Thumb and finger set a pipette's volume with this part, at an estimated 30 N·mm, and pull it up 1.8 mm to recalibrate. Heights are in mm from the finger rest's top face: the drive sleeve it turns is 10.4 across with 9.4 flats from 2.2 up, a groove 0.33 deep at 3.4, and a slot 2.62 wide and 2 deep in its end at 7.5; a 7 mm plunger stem runs through, and its button comes down to 10.8. Below, the rest's bore is 20.2, a bush has a 20 flange at −3.6 and a 13 hexagon up to −0.6, and a slider 3 wide with its underside at −2.1 reaches in to 9.15 from the axis, where it must block the lift until drawn back 1.05. It meets ethanol and steam at 121 °C; 40,000 a year.

This is a handled part with little load, so I mould it in PP: light, cheap, and proof against ethanol and steam. At 21.6 mm across, the estimated torque needs only 30/10.8 = 2.8 N at the rim, and twelve shallow flutes give grip.

The socket presses on the sleeve by 0.04 mm over its top 3 mm, so it goes on easily and then sits without rattle. Flats and two keys carry the torque. Two beads, 0.3 mm deep, snap into the sleeve's groove, so pulling up lifts the sleeve too. A ring-shaped recess round the hub leaves its wall about 1.1 mm thick there, free to stretch over the sleeve.

A skirt reaches down between the hexagon and the rest. Its rim is 19.9 mm across and passes 0.2 mm under the slider, which overlaps it by 0.8 mm. Drawn back 1.05 mm, the slider clears it. The top hole leaves 0.2 mm round the plunger's stem.

The model, in build123d:

```python
"""Volume wheel.

Its origin is on the axis at the grip's underside, 0.3 above the finger rest's top face.
SLEEVE_TOP, KNOB_Z and BEAD_Z count from the handle's foot, 110 below that face.
"""

from build123d import *

KEY_W = 2.5
NECK_D = 10.4
NECK_FLATS = 9.4
SLEEVE_TOP = 117.5
STEM_D = 7
KNOB_R, KNOB_H, KNOB_Z, KNOB_FLUTES = 10.8, 9.7, 110.3, 12
BEAD_Z, KNOB_GRIP, KNOB_KEY, SKIRT_R, SKIRT_H, RIM_R, RIM_T = KNOB_Z + 3.1, 3, 1.8, 9.1, 3.6, 9.95, 1


def half_section(*points):
    """A face in XZ through (radius, height) points, to revolve."""
    return Face(Wire.make_polygon([(r, 0, z) for r, z in points]))


def flatted(d, across, z=0):
    """A round with two flats."""
    with BuildSketch(Plane.XY.offset(z)) as section:
        Circle(d / 2)
        Rectangle(d, across, mode=Mode.INTERSECT)
    return section.sketch


def bead(z, depth):
    r = NECK_D / 2
    return half_section((r + 0.1, z - 0.8), (r - depth, z - 0.2), (r - depth, z + 0.2), (r + 0.1, z + 0.25))


with BuildPart(mode=Mode.PRIVATE) as flute:
    for z, floor in ((0.6, 11), (3.5, 9.7), (6.5, 8.3), (KNOB_H + 0.1, 5.1)):
        with BuildSketch(Plane((1.55 * floor, 0, z))):
            Circle(0.55 * floor)
    loft()
with BuildPart() as wheel:
    with BuildSketch(Plane.XZ):
        with BuildLine():
            Spline((KNOB_R, 0), (9.5, 5.2), (7.2, 8.6), (4.8, KNOB_H), tangents=((-0.05, 1), (-1, 0.1)))
            Polyline((4.8, KNOB_H), (STEM_D / 2 + 0.2, KNOB_H), (STEM_D / 2 + 0.2, 2), (6.3, 2), (6.4, 5), (7.4, 5), (8, 3), (8.1, -SKIRT_H),
                     (RIM_R - 0.4, -SKIRT_H), (RIM_R, 0.4 - SKIRT_H), (RIM_R, RIM_T - SKIRT_H), (SKIRT_R, RIM_T - SKIRT_H), (SKIRT_R, 0), (KNOB_R, 0))
        make_face()
    revolve(axis=Axis.Z)
    with PolarLocations(0, KNOB_FLUTES):
        add(flute.part, mode=Mode.SUBTRACT)
    grip = flatted(NECK_D - 0.04, NECK_FLATS - 0.04, SLEEVE_TOP - KNOB_Z - KNOB_GRIP)  # socket for the sleeve
    loft([flatted(NECK_D + 0.04, NECK_FLATS + 0.04, 2), grip], mode=Mode.SUBTRACT)
    extrude(grip, KNOB_GRIP, mode=Mode.SUBTRACT)
    with BuildSketch(Plane.XY.offset(SLEEVE_TOP - KNOB_Z)):  # two keys
        Rectangle(NECK_D + 1, KEY_W)
        Circle(STEM_D / 2 + 0.2, mode=Mode.SUBTRACT)
    extrude(amount=-KNOB_KEY)
    for start in (22, 202):  # beads that snap into the sleeve's groove
        revolve(bead(BEAD_Z - KNOB_Z, 0.3).rotate(Axis.Z, start), Axis.Z, 40)

result = wheel.part
```
